Our switches are thrown by a spring, so that a slow hand cannot slow the contacts. Design the plate on the operating shaft that winds this spring; 720 a year.

From the shaft's axis and its shoulder:
- The shaft has a 17 mm square, its corners turned to 22 mm diameter, 8 mm long behind the shoulder. The output hub's face is 0.2 mm further on.
- The plate carries a 12 mm hardened pin, 66 mm from the axis. The pin pushes the spring's leg, up to 51 mm in front of the plate's middle, and lifts the pawl that holds the output.
- The output has its own 12 mm pin, 46 mm from the axis, which passes through the plate's plane. At rest both pins are in line, opposite the middle of one of the square's flats.

The output normally follows after 52° of lead. If its contacts stick, the plate must drag it along from 55°, in either direction. The spring reaches 46 N m, the drive 84 N m. Nearby pillars begin 101 mm from the axis. It works in dry SF6.

One curved slot gives both the free lead and the forced drag. It is 13 mm wide on a 46 mm radius, and its ends meet the output's pin at 55° either way. The spring normally acts at 52°, so they touch only when contacts stick. The drive then pushes with at most 84 / 0.046 = 1.8 kN, and 9.7 mm of steel stands behind each slot end.

The winding pin is pressed into an 11.98 mm hole. It takes 46 / 0.066 = 697 N, up to 51 mm from the plate's middle, and so tilts in its hole: 6 x 697 x 51 / (12 x 8²) = 278 MPa at the edges. That is above the yield of mild steel S235, but below that of 42CrMo4.

The plate is a 150° sector of 78 mm radius, which leaves 6 mm outside the pin. The other side carries nothing and shrinks to a 24 mm radius hub. I laser-cut it from plate ground to 8 mm, the length of the shaft's square: as rolled, it can be several tenths thicker, and the output hub leaves only 0.2 mm. Then I ream the pin's hole, since a laser cannot cut a press fit, broach the square hole and blacken it.

The part in build123d (millimetres):

```python
"""Release cam. Its pin winds the spring and lifts a pawl. The output's pin runs in the slot, whose ends are the dogs that shear stuck contacts free."""

from math import cos, degrees, radians, sin
from build123d import *

DOWEL_GRIP = 0.02
DOG = 55
SQUARE_HOLE = (17.1, 17.1, 1.5)
CAM_T = 8
CAM_HUB_R = 24
CAM_R = 78
DRIVE_PIN_R = 66
DRIVEN_PIN_R = 46
SPRING_PIN = 12


def polar(r, angle):
    return r * cos(radians(angle)), r * sin(radians(angle))


def discs(d, spots=((0, 0),), mode=Mode.ADD):
    with Locations(*spots):
        Circle(d / 2, mode=mode)


def holes(d, spots=((0, 0),)):
    discs(d, spots, Mode.SUBTRACT)


def square_drive():
    """In a sketch: the hole for a shaft's square."""
    RectangleRounded(*SQUARE_HOLE, mode=Mode.SUBTRACT)


def sector(r0, r1, a0, a1):
    with BuildSketch() as part_ring:
        with BuildLine():
            for r in (r0, r1):
                ThreePointArc(polar(r, a0), polar(r, (a0 + a1) / 2), polar(r, a1))
            for a in (a0, a1):
                Line(polar(r0, a), polar(r1, a))
        make_face()
    return part_ring.sketch


play = 0.5
reach = DOG - degrees(play / DRIVEN_PIN_R)
with BuildPart() as cam:
    with BuildSketch() as outline:
        add(sector(CAM_HUB_R / 2, CAM_R, 160 - DOG, 200 + DOG))
        Circle(CAM_HUB_R)
        fillet(outline.vertices(), 10)
        SlotArc(Edge.make_circle(DRIVEN_PIN_R, start_angle=180 - reach, end_angle=180 + reach), SPRING_PIN + 2 * play, mode=Mode.SUBTRACT)
        holes(SPRING_PIN - DOWEL_GRIP, [(-DRIVE_PIN_R, 0)])
        square_drive()
    extrude(amount=CAM_T, dir=(0, 0, 1))

result = cam.part
```
